- Lower bar of a parallelogram arm, ±32.5°, 400 a year. Datum: rear pin.
- Rear: 12 mm pin; thrust washers 66.8 across their faces. Front: 22 mm bearing tube, 670 ahead.
- Nests in an upper link 78 wide inside, whose web comes down to 99 up. Its sides have openings round the knobs, up to 87 up.
- Right side: a brake sector on the upper link, in line with the wall, comes down to 41 up at 34 ahead when the arm is at its top.
- Knob bosses, both sides: 193 ahead, 29 up; 12 mm spigot, three M4 on 22 radius.
- Release bars, both sides: 268 × 22, centred 386 ahead, 2 down.
- Left side: 8 mm lock pin 84 behind, 26 up, 1.8 kN; 4 mm dowel 36 behind, 6 up.
- Inside: M5 screws from below at 210, 300 and 394 ahead (13 left), 431 and 459 (centre); M4 studs from above, screwed into the floor, at 476 and 580 (centre), 258 (18 right).
- Cables lie inside.

Cables and mechanism lie inside and go in from above, so the link is an open channel. I extrude it in 6063 with 5 mm walls, 76 mm wide, which leaves 1 mm to the upper link on each side. A tube would be stiffer but closed.

An extruded width isn't exact enough for the rear joint. There the inner faces are milled from 66 to 67 mm, which leaves 0.1 mm at each washer. The pin holes are reamed in line.

The walls stand 39 mm above the axis toward both ends. Between 90 and 365 mm they stand at 92 mm, so that they cover the openings round the knobs, but for a gap at the rear when the arm is low. The upper link's web still clears them by 7 mm.

A finger in that gap is sheared as the arm rises, so the gap has to be too narrow for one. With the arm at its lowest, slopes that rise between 50 and 115 mm would leave it 19 mm wide and about 60 mm long. The walls' rear slopes therefore rise between 42 and 90 mm, just in front of the brake sector. That alone still leaves 12 mm. So I ask the designer of the knob bosses to shrink them from 76 to 58 mm across, which still holds the three M4 heads, and the designer of the upper link to shrink the openings round them from 80 to 62. The gap is then 3 mm. Without the smaller openings the arm is not safe.

The left wall alone runs on behind the pin, as a tail for the lock. It is about 55 mm deep where the right wall ends, and 1.8 kN at the lock hole bends it with under 80 MPa.

The part in FreeCAD (millimetres):

```python
"""Lower link."""

import math
import FreeCAD as App
import Part
from FreeCAD import Vector

Y = Vector(0, 1, 0)
Z = Vector(0, 0, 1)
SIDES = (1, -1)
CLEAR = {2: 2.4, 3: 3.4, 4: 4.5, 5: 5.5, 6: 6.6, 8: 9, 10: 11}


def polar(radius, angle):
    return radius * math.cos(math.radians(angle)), radius * math.sin(math.radians(angle))


link_length = 670
pin_x, lower_pin_z = 118, 32
block_half = 31.9
washer_t = 2
washer_sink = 0.5
side_play = 0.1
link_face = block_half - washer_sink + washer_t + side_play
level_lock = (34, 58)
shutter_dowel = (-36, 6)
link_wall = 5
pin_seat = 12
tube_seat = 21.98
lower_half, lower_floor, lower_top, lower_hump, lower_corner = 38, -38, 39, 92, 12
lower_groove, lower_skim = (21.5, 23.5, 0.8), (-26, 24, -14)  # edges and depth of the grooves underneath; from, to and bottom of the milled faces
knob_spot = (193, 29)
boss_screws = [polar(22, 90 + 120 * k) for k in range(3)]
bar_span = (252, 520)
bar_z = -2
bar_height = 22
bar_stop = (258, -18)
limit_screws = (210, 300, 394)
switch_block_screws = (431, 459)
guard_pillars = (476, 580)


def rounded(corners):
    """A polygon; a corner's third number is its radius."""
    points = [Vector(c[0], c[1], 0) for c in corners]
    bends = []
    for i, (x, y, *radius) in enumerate(corners):
        p = points[i]
        if not radius:
            bends.append([p])
            continue
        r = radius[0]
        u = (points[i - 1] - p).normalize()
        v = (points[(i + 1) % len(points)] - p).normalize()
        half = u.getAngle(v) / 2
        reach = r / math.tan(half)
        middle = p + (u + v).normalize() * (r / math.sin(half) - r)
        bends.append([p + u * reach, middle, p + v * reach])
    edges = []
    for bend, following in zip(bends, bends[1:] + bends[:1]):
        if len(bend) == 3:
            edges.append(Part.Arc(*bend).toShape())
        edges.append(Part.LineSegment(bend[-1], following[0]).toShape())
    return Part.Face(Part.Wire(edges))


def oblong(length, width, radius):
    return rounded([(s * length / 2, t * width / 2, radius) for s, t in ((-1, -1), (1, -1), (1, 1), (-1, 1))])


def hole(d, start, way, depth, lead=0):
    """A plain hole, with a lead-in chamfer or countersink of that depth."""
    start = Vector(*start)
    tool = Part.makeCylinder(d / 2, depth, start, way)
    if lead:
        tool = tool.fuse(Part.makeCone(d / 2 + lead, d / 2, lead, start, way))
    return tool


def countersunk(size, start, way, depth):
    return hole(CLEAR[size], start, way, depth, (2.24 * size + 0.2 - CLEAR[size]) / 2)


def across(sketch, y0, y1):
    """Extrudes a side view (x, z) from y0 to y1."""
    face = sketch.rotated(Vector(0, 0, 0), Vector(1, 0, 0), 90).translated(Vector(0, y0, 0))
    return face.extrude(Vector(0, y1 - y0, 0))


def along(sketch, x0, x1):
    """Extrudes an end view (y, z) from x0 to x1."""
    face = sketch.rotated(Vector(0, 0, 0), Vector(1, 1, 1), 120).translated(Vector(x0, 0, 0))
    return face.extrude(Vector(x1 - x0, 0, 0))


def upright(sketch, z0, z1):
    """Extrudes a plan from z0 to z1."""
    return sketch.translated(Vector(0, 0, z0)).extrude(Vector(0, 0, z1 - z0))


def lower_link_section():
    inner = lower_half - link_wall
    near, far, depth = lower_groove
    groove = [(near, lower_floor), ((near + far) / 2, lower_floor + depth), (far, lower_floor)]
    half = [*groove, (lower_half, lower_floor, lower_corner), (lower_half, lower_hump), (inner, lower_hump), (inner, lower_floor + link_wall, lower_corner - link_wall)]
    return rounded(half + [(-c[0], *c[1:]) for c in half[::-1]])


lock_hole = (level_lock[0] - pin_x, level_lock[1] - lower_pin_z)


def limit_screw_spots():
    return [(x, 13) for x in limit_screws]


end, tail = link_length + 22, lock_hole[0] - 13
link = along(lower_link_section(), tail, end)
outline = [(12, lower_floor), (end - 46, lower_floor), (end, -14, 16), (end, 20, 16), (600, lower_top, 40), (420, lower_top, 20), (365, lower_hump), (90, lower_hump), (42, lower_top, 20)]  # the rear slope, from 42 to 90, leaves a gap of 3 behind knob openings 62 wide
outline += [(tail, lower_top, 12), (tail, lower_top - 25, 12), (-26, -16, 30)]
link = link.common(across(rounded(outline), -lower_half - 1, lower_half + 1))
link = link.cut(Part.makeBox(-24 - (tail - 5), lower_half + 1, 120, Vector(tail - 5, -lower_half - 1, -60)))
x0, x1, bottom = lower_skim
skim = oblong(x1 - x0, 2 * link_face, 7).translated(Vector((x0 + x1) / 2, 0, 0))
link = link.cut(upright(skim, bottom, lower_hump))

holes = []
for (x, z), d in ((lock_hole, 8.1), (shutter_dowel, 3.97)):
    holes.append(hole(d, (x, lower_half, z), -Y, link_wall))
for s in SIDES:
    face, way = s * lower_half, Y * -s
    holes.append(hole(pin_seat, (0, face, 0), way, link_wall, 0.4))
    holes.append(hole(tube_seat, (link_length, face, 0), way, link_wall, 0.4))
    holes.append(hole(12, (knob_spot[0], face, knob_spot[1]), way, link_wall))
    for x, z in boss_screws:
        holes.append(hole(4, (knob_spot[0] + x, face, knob_spot[1] + z), way, link_wall))
slot = oblong(bar_span[1] - bar_span[0], bar_height, 4.5).translated(Vector(sum(bar_span) / 2, bar_z, 0))
holes.append(across(slot, -lower_half - 1, lower_half + 1))
for x, y in limit_screw_spots() + [(x, 0) for x in switch_block_screws]:
    holes.append(countersunk(5, (x, y, lower_floor), Z, link_wall))
for x, y in [bar_stop] + [(x, 0) for x in guard_pillars]:
    holes.append(hole(4, (x, y, lower_floor), Z, link_wall))
for tool in holes:
    link = link.cut(tool)

result = link.removeSplitter()
Part.show(result)
```
